The lid of a small valve's air cylinder carries the exhaust port, a 10-32 UNF thread in its middle, through which the space above the piston breathes. It screws into an M29 × 0.75 thread that reaches 5.9 mm below the cylinder's rim, with a 29.2 mm relief under the thread down to 7.7 mm, the cylinder being 31.5 mm outside, and is tightened to 6 N m from above. At the top of its stroke the piston comes to 7.9 mm below the rim, and the stem in its middle, with an M4 nut and an 8 mm washer, to 1.6 mm below; neither may touch the lid, which must be light. 5,000 are needed each year.

The piston must never reach the lid, or the tolerances of lid and cylinder would change the stroke. The threaded nose therefore ends 6.7 mm below the rim, 1.2 mm short of the piston. An 11 mm recess takes the stem and its nut, and its roof leaves 1.1 mm over the stem.

The lid carries no air pressure, only its own tightening, so 6061-T6 is strong enough and light. It is turned from bar: thread, recess and port in one chucking, then the top in soft jaws. It is then anodised.

A 1.8 mm relief under the rim lets the thread run out, so the lid seats flat on the cylinder. About 4 mm of thread engages.

The top is 5 mm thick, which gives the exhaust port 5.5 mm of depth down to the recess. Two 2.5 mm holes on a 22 mm circle take a pin spanner, so no hexagon adds to the height.

CAD program (OpenSCAD, mm):

```openscad
// Cap.

$fn = 96;
eps = 0.01;

DRILL_POINT = 118;
UNF10_D = 4.83;
ACTUATOR_D = 31.5;
ACTUATOR_R = 3.4;
SEAM_EDGE = 0.2;
CAP_THREAD_D = 29;
RELIEF_W = 1.8;
CAP_H = 5;
SPANNER_D = 2.5;
SPANNER_L = 2.5;
SPANNER_CIRCLE = 22;
CAP_NOSE_AT = -6.7;  // clear of the piston
CAP_THREAD_AT = -6.1;
CAP_RELIEF_D = 27.8;
CAP_RECESS_D = 11;
CAP_RECESS_AT = -0.5;  // clear of the stem

// Half the section of a turned piece, from [diameter, height] pairs.
module half_section(corners) {
    polygon([for (c = corners) [c[0] / 2, c[1]]]);
}

// A groove of root diameter d, to take out of a half section, from z upward.
module groove(d, z, width) {
    translate([d / 2, z]) square([d, width]);
}

// Height of a cone that widens by d, at this angle to the face.
function rise(d, angle) = d / 2 * tan(angle);

// A blind hole with the drill's point, along -z.
module drilled(d, depth) {
    rotate_extrude()
        half_section([[0, 1], [d, 1], [d, -depth], [0, -depth - rise(d, 90 - DRILL_POINT / 2)]]);
}

// The round edge of the top, as [diameter, height] pairs.
top_round = [for (i = [0:24]) let (a = i * 90 / 24)
    [ACTUATOR_D - 2 * ACTUATOR_R * (1 - cos(a)), CAP_H - ACTUATOR_R * (1 - sin(a))]];

module cap() {
    difference() {
        rotate_extrude()
            difference() {
                half_section(concat(
                    [[CAP_RECESS_D, CAP_NOSE_AT], [CAP_RELIEF_D, CAP_NOSE_AT],
                     [CAP_THREAD_D, CAP_THREAD_AT], [CAP_THREAD_D, 0],
                     [ACTUATOR_D - 2 * SEAM_EDGE, 0], [ACTUATOR_D, SEAM_EDGE]],
                    top_round,
                    [[0, CAP_H], [0, CAP_RECESS_AT], [CAP_RECESS_D, CAP_RECESS_AT]]));
                groove(CAP_RELIEF_D, -RELIEF_W, RELIEF_W);
            }

        // exhaust port, 10-32 UNF
        translate([0, 0, CAP_RECESS_AT - eps])
            cylinder(d = UNF10_D, h = CAP_H - CAP_RECESS_AT + 2 * eps);

        // for a pin spanner
        for (a = [0, 180])
            rotate([0, 0, a])
                translate([SPANNER_CIRCLE / 2, 0, CAP_H])
                    drilled(SPANNER_D, SPANNER_L);
    }
}

cap();
```
